This cover closes the cable side of a robot's elbow, where the harness lies in a coil before it enters the joint.

Datum: the elbow axis and the arm's milled side face; x forward, z up along the arm. The face is round at the top, radius 73 about the axis. A flute of radius 5 cuts 1.2 into its front edge, 18 degrees up from x, and should run on across the cover. The face narrows to 25 in front of the axis at z = -95 and ends at a milled step at z = -199, from x = -29 to 34. There the arm's skin stands 6 proud of the face, and the cover should run on flush from it.

M4 threads, 9 deep: (0, 66), (63, 20), (-63, 20), (22, -67), (-55, -63). The gasket is 0.8 when squeezed. The coil stands up to 30 out of the face round the axis.

Expect coolant mist, chips and knocks. The leads carry mains voltage, so metal must be earthed. 400 a year.

The coil needs 30 mm at the elbow, while the skin at the step is only 6 mm proud. The cover therefore swells from tail to head, reaching 37 out of the face with its gasket. With a 4 mm wall that leaves about 3 mm over the coil.

A double-curved shell of this kind, knocked in service and needed 400 times a year, suits a sand casting in A356. It is moulded rim down over a core. Rim, screw holes and tail end are milled in one set-up, so the end can stand just 0.5 from the arm's step.

The heads sit on lands 18 above the rim. On the deepest part the pockets are then about 18 deep; a 4 mm land would make them 32. An M4 × 25 still gets 25 - 18 - 0.8 = 6.2 mm of thread. One land is kept bare for an earthing washer.

The part in FreeCAD (millimetres):

```python
"""Near arm cover, in the arm's frame: the origin is on the shoulder axis, in the arm's middle plane. The elbow axis lies at z = 447, the arm's milled side face at y = -83."""

import FreeCAD as App
import Part
from FreeCAD import Vector
from math import cos, hypot, radians, sin, sqrt, tan

ARM_LENGTH = 447
COVER_WALL = 4
DRAFT = tan(radians(1))
END_GAP = 0.5  # where a cover's end meets a step: both are milled, the end in one set-up with the screw holes
GASKET = 0.8
CLEAR = 4.5  # for M4 screws
SCALLOP = 14
ELBOW_RADIUS, ELBOW_HALF = 73, 64
ARM_ROWS = [  # height, front, rear, half width, the corner's two radii
    (12, 84.5, -76, 61, 14, 14), (34, 82, -74, 61, 14, 14), (54, 79, -68, 61, 14, 14), (69, 76.5, -59, 61, 14, 14), (82, 74, -49, 61, 14, 14), (97, 71, -40, 61, 14, 14),
    (110, 68.5, -33, 61.5, 14, 14), (125, 65.5, -28.5, 62, 14, 15), (145, 62, -26.5, 63.5, 14, 16), (170, 57, -27.5, 67, 15, 18), (198, 51.5, -31, 73, 16, 21),
    (229, 45.5, -35, 82, 17, 27), (259, 40, -38.5, 93, 18, 33), (288, 34.5, -43.5, 103, 19, 37), (317, 29, -49.5, 110, 20, 38), (345, 25, -55, 115, 20, 37),
    (358, 25, -58.5, 117, 20, 35), (372, 30, -62.5, 118.5, 20, 32), (384, 39, -65.5, 119.5, 21, 29), (396, 52, -68.5, 120, 21, 26), (412, 64, -71, 120, 22, 23),
    (430, 71, -72.5, 120, 22, 21), (ARM_LENGTH, ELBOW_RADIUS, -ELBOW_RADIUS, 120, 22, 21)]
ARM_SEAT, ARM_COVER_TAIL, ARM_LAND = 83, 248, 18  # where the arm covers part from the arm
ARM_COVER_SCREWS = [(0, 513, 90), (63, 467, 18), (-63, 467, 162), (22, 380, -38), (-55, 384, 195)]  # x, z, way of the pocket
FLUTE, FLUTE_DEPTH = 5, 1.2  # radius; it runs on from the upper front screw's pocket across cover and arm
ARM_CROWN = 0.012  # front and back are slightly crowned, for the draft of the covers


def row_at(rows, x):
    """The row at x, on curves that pass through the given rows and never overshoot them."""
    k = max(0, min(len(rows) - 2, sum(r[0] <= x for r in rows) - 1))
    rate = lambda i, j: (rows[i + 1][j] - rows[i][j]) / (rows[i + 1][0] - rows[i][0])

    def slope(i, j):
        p, q = rate(max(i - 1, 0), j), rate(min(i, len(rows) - 2), j)
        return 2 * p * q / (p + q) if p * q > 0 else 0

    h = rows[k + 1][0] - rows[k][0]
    t = (x - rows[k][0]) / h
    return (x, *[(1 + 2 * t) * (1 - t) ** 2 * rows[k][j] + t * (1 - t) ** 2 * h * slope(k, j) + t * t * (3 - 2 * t) * rows[k + 1][j] + t * t * (t - 1) * h * slope(k + 1, j)
                 for j in range(1, len(rows[0]))])


def even(rows, count):
    """Rows at even steps: a loft through uneven sections bulges."""
    return [row_at(rows, rows[0][0] + (rows[-1][0] - rows[0][0]) * k / (count - 1)) for k in range(count)]


def line(start, end):
    return Part.LineSegment(Vector(*start), Vector(*end)).toShape()


def corner(start, tip, end):
    """A quarter of an ellipse."""
    curve = Part.BezierCurve()
    curve.setPoles([Vector(*start), Vector(*tip), Vector(*end)])
    curve.setWeight(2, sqrt(0.5))
    return curve.toShape()


def crowned(x, half, rise):
    """From (x, -half) to (x, half); its middle stands out by rise."""
    curve = Part.BezierCurve()
    curve.setPoles([Vector(x, -half, 0), Vector(x + 2 * rise, 0, 0), Vector(x, half, 0)])
    return curve.toShape()


def rounded_section(front, rear, half, deep, wide, lean=None):
    """An oblong in (x, y) with corners of two radii. With lean its sides fall away from x = 0, for draft."""
    rise = ARM_CROWN * (half - wide)
    front, rear, deep = front - rise / 2, rear + rise / 2, deep - rise / 2
    a, b = half - (front - deep) * (lean or 0), half + (rear + deep) * (lean or 0)
    flanks = []
    for s in (1, -1):
        side = [(front - deep, s * a), *([] if lean is None else [(0, s * half)]), (rear + deep, s * b)]
        flanks.append([corner((front, s * (a - wide)), (front, s * a), side[0]), *map(line, side, side[1:]),
                       corner(side[-1], (rear, s * b), (rear, s * (b - wide)))])
    return Part.Wire([crowned(front, a - wide, rise), *flanks[0], crowned(rear, b - wide, -rise), *reversed(flanks[1])])


def rounded_wheel(radius, half, deep, wide):
    """The profile of a wheel with round edges, for a half turn about y."""
    rise = ARM_CROWN * (half - wide)
    radius, deep = radius - rise / 2, deep - rise / 2
    back = [(radius - deep, -half), (0, -half), (0, half), (radius - deep, half)]
    return Part.Face(Part.Wire([*map(line, back, back[1:]), corner(back[-1], (radius, half), (radius, half - wide)),
                                crowned(radius, half - wide, rise), corner((radius, wide - half), (radius, -half), back[0])]))


def pocket_shape(width, length=20):
    """Round at the screw, open toward +x."""
    r = width / 2
    arc = Part.Arc(Vector(0, r, 0), Vector(-r, 0, 0), Vector(0, -r, 0)).toShape()
    sides = Part.makePolygon([Vector(0, -r, 0), Vector(length, -r, 0), Vector(length, r, 0), Vector(0, r, 0)])
    return Part.Wire([arc, *sides.Edges])


def screw_boss(width, start, height):
    """The metal round a cover's screw pocket, with draft."""
    return Part.makeLoft([pocket_shape(width + 6 + 4 * DRAFT * z).translated(Vector(0, 0, z)) for z in (start, height)], True, True)


def arm_beam(inset=0):
    """The upper arm with its covers, from inside the shoulder drum to the top of the elbow."""
    rows, sections = even(ARM_ROWS, 36), []
    for k, (z, front, rear, half, deep, wide) in enumerate(rows):
        a, b = rows[max(k - 1, 0)], rows[min(k + 1, len(rows) - 1)]
        walls = [inset * (hypot(1, (b[j] - a[j]) / (b[0] - a[0])) if z < ARM_LENGTH - 1 else 1) for j in (1, 2, 3)]
        lean = DRAFT * min(1, max(0, (ARM_COVER_TAIL + 90 - z) / 80))
        section = rounded_section(front - walls[0], rear + walls[1], half - walls[2], deep - inset, wide - inset, None if inset else lean)
        sections.append(section.translated(Vector(0, 0, z)))
    _, radius, _, *sizes = ARM_ROWS[-1]
    elbow = rounded_wheel(radius - inset, *[s - inset for s in sizes]).translated(Vector(0, 0, ARM_LENGTH))
    elbow = elbow.revolve(Vector(0, 0, ARM_LENGTH), Vector(0, -1, 0), 180)
    return Part.makeLoft(sections, True, False, False, 8).fuse(elbow)


RIM = -ARM_SEAT - GASKET
ARM_COVER_FRAME = App.Placement(Vector(0, RIM, 0), App.Rotation(Vector(1, 0, 0), 90))  # x across, y up, z out of the arm's side
# The places of the cover's screws; x is the way of each pocket.
SPOTS = [(ARM_COVER_FRAME * App.Placement(Vector(u, v, 0), App.Rotation(Vector(0, 0, 1), way))).toMatrix() for u, v, way in ARM_COVER_SCREWS]


def arm_cover_outside():
    """The near cover, in the arm's frame."""
    way = radians(ARM_COVER_SCREWS[1][2])
    reach = ELBOW_RADIUS + FLUTE - FLUTE_DEPTH
    flute = Part.makeCone(FLUTE, FLUTE + 60 * DRAFT, 60, Vector(reach * cos(way), -ELBOW_HALF, ARM_LENGTH + reach * sin(way)), Vector(0, -1, 0))
    tail = ARM_COVER_TAIL + END_GAP
    return arm_beam().cut(flute).common(Part.makeBox(180, RIM + 130, 560 - tail, Vector(-90, -130, tail)))


def arm_cover_room():
    floor = ARM_COVER_TAIL + 7
    room = arm_beam(COVER_WALL).common(Part.makeBox(180, RIM + 1 + 130, 560 - floor, Vector(-90, -130, floor)))
    wide = screw_boss(SCALLOP, ARM_LAND - 3, 40)
    slim = screw_boss(CLEAR, -2, ARM_LAND)  # slim below the lands
    for boss in (wide, slim):
        for spot in SPOTS:
            room = room.cut(boss.transformed(spot))
    return room


def make_near_arm_cover():
    cover = arm_cover_outside().cut(arm_cover_room())
    hole = Part.makeCylinder(CLEAR / 2, ARM_LAND + 3, Vector(0, 0, -1))
    depth = ARM_ROWS[-1][3] - ARM_SEAT - ARM_LAND + 1
    pocket = Part.Face(pocket_shape(SCALLOP)).extrude(Vector(0, 0, depth)).translated(Vector(0, 0, ARM_LAND))
    for tool in (hole, pocket):
        for spot in SPOTS:
            cover = cover.cut(tool.transformed(spot))
    return cover


result = make_near_arm_cover()
Part.show(result)
```
